In an indoor robot of 57 kg laden, this round platform stands on pillars at (±135, 148) and (±140, -105), in mm from its centre with y forward, and carries 270 N, centred over it, on slotted 20 mm posts at (±150, 45) and (±120, -135), all with M6 end screws, while springs push up with at most 100 N each at (±137, -62), on seats that an M4 screw holds from above. M4 screws hold bumper slides at (±228, ±15), shell brackets at (±178, 27/40), a light ring at four points on radius 206, 12° anticlockwise of the axes seen from above, with moulding gate stubs beneath it at (±213, 0), a driver at (±71, -60/-130) and a contactor at (-70/-10, -178); M3 supports carry a board at (±70, -25/75) and a laser at (±34, 135/175). Cables and air pass through, bumper lugs glide on top outside radius 215, the bumper's wall stays beyond radius 237, and weight here helps stability; 2,000 a year.

Many units fix to one level face, so a flat disc does the job without bends. I make it 470 mm across, which supports the bumper's lugs and leaves 2 mm to its wall. Weight is welcome, so it is mild steel, 4 mm thick, and an M4 thread cut straight into it has more than five turns.

The forward posts stand 103 mm behind the front pillars and 150 mm ahead of the rear ones. The load is centred 45 mm behind them and 135 mm ahead of the rear posts, so they take three quarters of it, 101 N each, which bends the plate by 6,180 N mm. A 60 mm strip less its holes has a section modulus of 117 mm³, so the stress is 53 MPa, far below yield.

The outline, five 24 mm cable holes and eight air slots of 6 x 28 mm are laser-cut. Threads and seats follow in a jig. Pillar and post holes are 6.2 mm, close enough for the M6 screws to locate. A reamed 5.98 mm hole 9 mm inward of each post's screw takes a dowel that enters the post's slot and stops it turning.

The model, in FreeCAD:

```python
"""Base deck."""

import FreeCAD as App
import Part
from FreeCAD import Vector
from math import cos, radians, sin

SIDES = (1, -1)
WALL = 3
LASER_Y = 155
BASE_T = 4
BASE_DECK_R = 235


def both(*points):
    """Each point and its mirror image across the robot."""
    return [(s * p[0], *p[1:]) for p in points for s in SIDES]


def grid(centre, dx, dy):
    """The corners of a hole pattern; a pitch of 0 gives a pair."""
    return sorted({(centre[0] + i * dx / 2, centre[1] + j * dy / 2) for i in SIDES for j in SIDES})


def polar(r, bearing, centre=(0, 0)):
    return (centre[0] + r * sin(radians(bearing)), centre[1] - r * cos(radians(bearing)))


PILLARS, LOWER_POSTS = both((135, 148), (140, -105)), both((150, 45), (120, -135))
CLEAR = {3: 3.4, 3.5: 3.9, 4: 4.5, 5: 5.5, 6: 6.6}  # clearance holes
CLOSE = {4: 4.2, 6: 6.2}  # close clearance holes, where the screw also locates
DOWEL_TIGHT = 5.98
POST_KEY = 9
NUT_HOLE = {3: 4.2, 4: 5.4}  # for self-clinching nuts
STANDOFF_HOLE = NUT_HOLE[3]
SHELL_BRACKET_AT = (178, 56)
SHELL_BRACKET_FEET = [(0, -16), (0, -29)]
HOOP_BEARINGS = (12, 102, 192, 282)
HOOP_R, HOOP_SCREWS = 214.5, [polar(206, a) for a in HOOP_BEARINGS]
HOOP_GATES, GATE_RELIEF = both((HOOP_R - WALL / 2, 0)), 10  # holes that clear the gate stubs under the light ring
GROMMET = (20, 24, 29, 2)
GROMMET_HOLE = GROMMET[1]
BASE_GROMMETS = [*both((97, 78), (93, -78)), (-97, -165)]
VENTS = [(x, -172) for x in range(12, 100, 12)]
ARM_X = 137
SPRING_Y = -62
SLIDE_HOLES = grid((14, 0), 0, 30)
SLIDE_X = 214
CONTACTOR = ((-40, -178), (48, 34, 40), (60, 0))
DRIVER = ((0, -95), (132, 97, 31), (142, 70))
LASER_FEET = grid((0, LASER_Y), 68, 40)
BOARD_INSET = 5
MAIN_BOARD = ((0, 25), (150, 110))


def pads(points, w, h, radius):
    """Upright blocks with rounded corners, a little taller than the deck."""
    blocks = []
    for x, y in points:
        block = Part.makeBox(w, h, BASE_T + 2, Vector(x - w / 2, y - h / 2, -1))
        corners = [e for e in block.Edges if e.BoundBox.ZLength > BASE_T]
        blocks.append(block.makeFillet(radius, corners))
    return blocks


def drill(piece, points, d):
    """Holes through the piece."""
    return piece.cut([Part.makeCylinder(d / 2, BASE_T + 2, Vector(x, y, -1)) for x, y in points])


def shifted(points, *origins):
    return [(x + dx, y + dy) for x, y in origins for dx, dy in points]


def feet(*units):
    return [hole for centre, _, pitch in units for hole in grid(centre, *pitch)]


def board_holes(board):
    return grid(board[0], *(size - 2 * BOARD_INSET for size in board[1]))


def post_keys(posts):
    return [(x - POST_KEY if x > 0 else x + POST_KEY, y) for x, y in posts]


SLIDE_SCREWS = both(*shifted(SLIDE_HOLES, (SLIDE_X, 0)))
BRACKET_SCREWS = shifted(SHELL_BRACKET_FEET, *both(SHELL_BRACKET_AT))

deck = Part.makeCylinder(BASE_DECK_R, BASE_T)
deck = deck.cut(pads(VENTS, 6, 28, 2))  # air from below
deck = drill(deck, BASE_GROMMETS, GROMMET_HOLE)
deck = drill(deck, HOOP_GATES, GATE_RELIEF)
deck = drill(deck, PILLARS + LOWER_POSTS, CLOSE[6])
deck = drill(deck, post_keys(LOWER_POSTS), DOWEL_TIGHT)
deck = drill(deck, both((ARM_X, SPRING_Y)), CLEAR[4])
deck = drill(deck, board_holes(MAIN_BOARD) + LASER_FEET, STANDOFF_HOLE)
deck = drill(deck, HOOP_SCREWS + BRACKET_SCREWS + SLIDE_SCREWS + feet(DRIVER, CONTACTOR), 4)

result = deck
Part.show(result)
```
